A rubber wiper closes each end of a small guide carriage. Rubber alone would creep under its screws and sag at its legs, so it needs a stiff core, bonded in. Heights are from the bed, widths from the rail's middle.

- It lies flat on a plastic cap 26.4 mm wide, from 3.1 to 12.6 mm high, with the top corners cut by 1.3 mm.
- The rail, 12 mm wide and 8 mm high, with its top corners cut by 0.4 mm, passes through; the rubber lip needs room all round it.
- Two M1.6 countersunk screws, 90°, 3 mm heads with a straight rim 0.3 mm high, at ±7.3 mm and 10.3 mm high, must centre it.
- Oil passes to a 2 mm hole in the cap, in the middle, 10.5 mm high.
- It must cover wire ends 0.4 mm thick that hang in open slots at ±7.2 mm, below 5.9 mm.
- The wiper is 1.3 mm thick in all, and the heads must lie below its face.
- Needed: 200,000 a year.

Flat, thin and wanted by the hundred thousand, this is a stamping: DC01 steel, 0.46 mm thick, pierced, countersunk and blanked from strip, then phosphated so that rubber bonds.

The outline stays at least 0.4 mm inside the cap's, which leaves rubber round the edge. The inner edge keeps 1 mm from the rail, room for the lip, and so starts 7 mm from the middle, just where the wire ends begin.

A full countersink for a 3 mm head would be 0.6 mm deep, more than the plate. It is therefore opened only to 2.4 mm: the cone still centres the plate, and the head's top stands 1.06 mm above the cap, under the wiper's face. The 2 mm oil hole leaves webs of 0.6 mm above and below, more than one thickness, as piercing needs. Corners are rounded to 0.5 mm.

The part in CadQuery (millimetres):

```python
"""Seal plate. The seal's core. Its back lies on the cap at y = 0, and shuts the wire ends in"""

from math import sqrt
import cadquery as cq

RAIL_W = 12
RAIL_H = 8
RAIL_CHAMFER = 0.4
SCREW_X, SCREW_Z = 7.3, 10.3
CAP_W = 26.4
CAP_TOP = 12.6
CAP_BOTTOM = 3.1
CAP_CORNER = 1.3
SCREW_CLEAR = 1.8
OIL_D = 2
PLATE_T, PLATE_INSET, PLATE_GAP, PLATE_R, PLATE_CSK = 0.46, 0.4, 1, 0.5, 2.4
WINDOW_Z = 10.6
SIDES = (-1, 1)


def pair(x, z):
    return [(side * x, z) for side in SIDES]


def rail_outline(gap):
    """Both ends of the cut at the rail's right-hand top corner, moved out by the gap."""
    x, z = RAIL_W / 2 + gap, RAIL_H + gap
    corner = RAIL_CHAMFER + gap * (2 - sqrt(2))
    return [(x, z - corner), (x - corner, z)]


def plate_outline():
    x = CAP_W / 2 - PLATE_INSET
    top, bottom = CAP_TOP - PLATE_INSET, CAP_BOTTOM + PLATE_INSET
    rail = rail_outline(PLATE_GAP)
    right = [
        (x - CAP_CORNER, top),
        (x, top - CAP_CORNER),
        (x, bottom),
        (rail[0][0], bottom),
        *rail,
    ]
    return right + [(-px, pz) for px, pz in reversed(right)]


plate = (
    cq.Workplane("XZ")
    .polyline(plate_outline())
    .close()
    .extrude(PLATE_T)
    .edges("|Y")
    .fillet(PLATE_R)
)
plate = (
    plate.copyWorkplane(cq.Workplane("XZ", origin=(0, -PLATE_T, 0)))
    .pushPoints(pair(SCREW_X, SCREW_Z))
    .cskHole(SCREW_CLEAR, PLATE_CSK, 90)
    .pushPoints([(0, WINDOW_Z)])
    .hole(OIL_D)
)

result = plate
```
